Two half-lapped cutter jaws are sold and changed as one pair. This piece is their pivot, and keeps them together off the tool. Datum: the plane midway between the laps, each of which is ground 0.015 mm back from it.
- The jaws are 17 mm thick together and run in a slot with 0.1 mm of play, so nothing may stand out of either face.
- The lower jaw has a 9.0 mm ground bore, and must hold the piece fast.
- The upper jaw turns on it, in a 10.5 mm bore with a counterbore 14.2 mm wide and 2.58 mm deep.
- Both bores have a 0.3 mm chamfer at their upper rim: the lower jaw's at its lap, the upper jaw's at the floor of the counterbore.
- The edges must stay in line within about 0.03 mm.
- A 4.95 mm pin passes through both jaws and holds them in the tool.
- The jaws pull across the pivot with 5.1 kN at 6 bar.
- 1,500 a year, greased at each change.

Holding fast in one jaw and turning in the other asks for two diameters. The foot is 9.03 mm, a 0.03 mm press in the lower jaw, with a tapered lead. The journal is 10.45 mm, free in the upper jaw by 0.05 mm. The step between them lands on the lower jaw's lap, so it sets how deep the bush goes, and with it the play under the head. That keeps the edges in line without pinching the jaws.

The head is 14 mm wide and 2.5 mm high, and ends 0.05 mm below the jaw's face; so does the foot.

A 5 mm bore lets the pin through, chamfered at both ends. What is left at the lap is π/4 × (9.03² − 5²) = 44 mm², so 5.1 kN shears it at about 115 MPa. The upper jaw's bore bears on the journal over 5.6 mm, with 5,100 / (10.45 × 5.6) = 87 MPa.

It is turned from 100Cr6, hardened, and ground on all its fits. The inner corners under the step and under the head have a 0.2 mm radius, since no wheel can grind them sharp and a sharp corner invites cracks. The 0.3 mm chamfers of the bores clear it, so the step and the head still seat flat.

The model, in CadQuery:

```python
"""Jaw bush 56. The hollow pivot that keeps the jaws together as one spare part"""

import math
import cadquery as cq

FIT = 0.05  # off a shaft that turns or is pinched
PRESS = 0.03  # on a ground shaft in a ground bore
LEAD = 0.5  # lead-in chamfers
GROUND_R = 0.2  # inner corners between ground faces; the 0.3 chamfers of the jaws' bores clear it
PIN_D = 5
LAP_PLAY = 0.03

thick = 17
bush_d, bush_seat, bush_head, bush_head_h = 10.5, 9, 14, 2.5


def tan(angle):
    return math.tan(math.radians(angle))


def bush_outline():
    """The outside of the jaw bush from its foot up, as (radius, z)."""
    seat, journal, head, top = (bush_seat + PRESS) / 2, (bush_d - FIT) / 2, bush_head / 2, thick / 2 - FIT
    return [
        (seat - LEAD * tan(30), -top), (seat, LEAD - top), (seat, -LAP_PLAY / 2), (journal, -LAP_PLAY / 2),
        (journal, top - bush_head_h), (head, top - bush_head_h), (head, top),
    ]


outline = bush_outline()
bush = (
    cq.Workplane("XZ")
    .polyline([*outline, (PIN_D / 2, outline[-1][1]), (PIN_D / 2, outline[0][1])])
    .close()
    .revolve(360, (0, 0), (0, 1))
)
bush = bush.edges("%CIRCLE").filter(lambda e: abs(e.radius() - PIN_D / 2) < 1e-4).chamfer(LEAD)

# Inner corners under the step and under the head
corners = (outline[2], outline[4])
bush = (
    bush.edges("%CIRCLE")
    .filter(lambda e: any(abs(e.radius() - r) < 1e-4 and abs(e.Center().z - z) < 1e-4 for r, z in corners))
    .fillet(GROUND_R)
)

result = bush
```
